- Joins the finish ends of all twelve coils of a three-phase motor at their common point. No lead leaves it.
- Datum: the motor's axis.
- It lies in a plastic channel 3.6 mm wide on a radius of 53.5 mm, in a trough 3.5 mm deep. Resin fills the trough and must cover the metal by 2 mm.
- Twelve wires of 0.9 mm rise through the channel's floor on that radius, every 30°. They are soldered.
- Neighbouring coils belong to phases U, V and W in turn. Each carries 3.9 A rated and 15.5 A for seconds.
- Surroundings up to 155 °C.
- 3,000 a year.

Because the phases follow in turn, the currents of any three neighbouring coils cancel. No section of the strip therefore carries more than one coil's current, and it can be small.

I cut it from 1 mm copper sheet by laser, which needs no tool at 3,000 a year, and tin it for soldering. The strip is 3.2 mm wide, 0.2 mm clear of the channel on each side. At a wire hole, 2.0 mm² is left: 3.9/2.0 = 1.95 A/mm² rated, and under 8 A/mm² at peak. The 1 mm thickness leaves 2.5 mm of resin above.

Twelve holes of 1.2 mm take the 0.9 mm wires with room for solder. The strip is an open arc that ends 2° past the first and last hole, plus its round ends. The twelve points are joined without closing the ring.

The part in build123d (millimetres):

```python
"""Star conductor."""

import math
from build123d import *

LEAD_R = 73.5
LEAD_ANGLES = (225, 255, 285, 315)
TEETH = 12
TRACK_R = {"star": 53.5, "U": 58.5, "V": 63.5, "W": 68.5}
TRACK_W, TRACK_T, WIRE_HOLE_D, TAB_W, TAB_HOLE_D = 3.2, 1, 1.2, 5, 2.2
TAB_ANGLE = dict(zip("UVW", LEAD_ANGLES))


def polar(r, angle):
    return (r * math.cos(math.radians(angle)), r * math.sin(math.radians(angle)))


TOOTH_PITCH = 360 / TEETH


def track_teeth(name):
    """The angles of the teeth whose coils a conductor joins: every third for a phase, all for the star point."""
    if name == "star":
        return [TAB_ANGLE["U"] + TOOTH_PITCH * (k + 0.5) for k in range(TEETH)]
    return [TAB_ANGLE[name] + TOOTH_PITCH * (3 * k + 0.5) for k in range(TEETH // 3)]


def conductor_outline(name):
    r, teeth = TRACK_R[name], track_teeth(name)
    start, end = TAB_ANGLE.get(name, teeth[0] - 2), teeth[-1] + 2
    with BuildSketch() as outline:
        SlotArc(Edge.make_circle(r, start_angle=start, end_angle=end), TRACK_W)
        if name in TAB_ANGLE:
            with Locations(Rot(0, 0, start) * Pos((r + LEAD_R) / 2, 0)):
                SlotCenterToCenter(LEAD_R - r, TRACK_W)
            with Locations(polar(LEAD_R, start)):
                Circle(TAB_W / 2)
    return outline.sketch


name = "star"

with BuildPart() as strip:
    extrude(conductor_outline(name), TRACK_T, dir=(0, 0, 1))
    with Locations(*[polar(TRACK_R[name], a) for a in track_teeth(name)]):
        Hole(WIRE_HOLE_D / 2)
    if name in TAB_ANGLE:
        with Locations(polar(LEAD_R, TAB_ANGLE[name])):
            Hole(TAB_HOLE_D / 2)

result = strip.part
```
